- This part hangs a drone's stabilised camera, 0.5 kg in all, under two payload rails.
- Datum: the camera's upright turning axis; x right as seen from the front, y aft, mm.
- Rails: 12 mm tubes at x = ±77.5. Their clamps rest on the part's top face and take M3 screws from below at (±66, 17) and (±66, 39).
- Three posts with M3 threads stand on the top face at (±42, 0) and (0, 42) and carry the camera's rubber mounts.
- The camera's neck, 46 across, passes down through the part and sways about 2 on its rubber.
- Worst load: a 20 g landing, 98 N down through the posts.
- Outdoors. 50 a year.

Everything here meets one flat face, so a flat plate does the job: 2 mm 6061 sheet, laser-cut, tumbled and anodised, with 3.4 mm holes for the M3 screws.

The neck sways 2 mm, so its hole is 52 mm, 3 mm clear all round. That leaves a strip 14 mm wide in front of the neck and one of 21 mm behind it. The rails sit in rubber rings and can twist, so they hold the plate up at their centres, 77.5 mm out, not at the clamps' screws. In a 20 g landing each rail carries 49 N there and each post pushes with 33 N, so the moment at the middle is 49 × 77.5 − 33 × 42 = 2.4 N m. Even if the rear strip took all of it, less its screw hole, that is about 205 MPa against 276 MPa.

The plate reaches out to the rails' centres beside the front clamps and narrows toward the nose. Two windows of 15 × 7 mm lie on each side, between post and rail.

CAD program (CadQuery, mm):

```python
"""Gimbal plate. Spans the rails; drawn about the yaw axis."""

import math
import cadquery as cq

CLEAR = {2: 2.4, 2.5: 2.9, 3: 3.4}  # ISO 273 clearance holes
PLATE_T = 2
RAIL_X = 77.5
CLAMP_SCREW = 11.5
GIMBAL_CLAMPS = (-93, -71)
BALL_Y = -110
YAW_HUB_D = 46
PILLAR_R = 42


def polar(r, angle):
    return r * math.cos(math.radians(angle)), r * math.sin(math.radians(angle))


PILLARS = [polar(PILLAR_R, a) for a in (0, 90, 180)]


def clamp_holes(ys):
    return [(s * (RAIL_X - CLAMP_SCREW), y) for y in ys for s in (1, -1)]


half = [(31, -40), (46, -24), (46, -17), (RAIL_X, -17), (RAIL_X, 22), (RAIL_X - 6, 22), (RAIL_X - 6, 47)]

slots = (
    cq.Workplane("XY")
    .pushPoints([(x, y) for x in (-54, 54) for y in (-11, -1)])
    .rect(15, 7)
    .extrude(PLATE_T)
    .edges("|Z")
    .fillet(1)
)

plate = (
    cq.Workplane("XY")
    .polyline(half + [(-x, y) for x, y in half[::-1]])
    .close()
    .extrude(PLATE_T)
    .edges("|Z")
    .fillet(2)
    .faces(">Z")
    .workplane(origin=(0, 0, 0))
    .hole(YAW_HUB_D + 2 * 3)
    .pushPoints(PILLARS + clamp_holes([y - BALL_Y for y in GIMBAL_CLAMPS]))
    .hole(CLEAR[3])
    .cut(slots)
)

result = plate
```
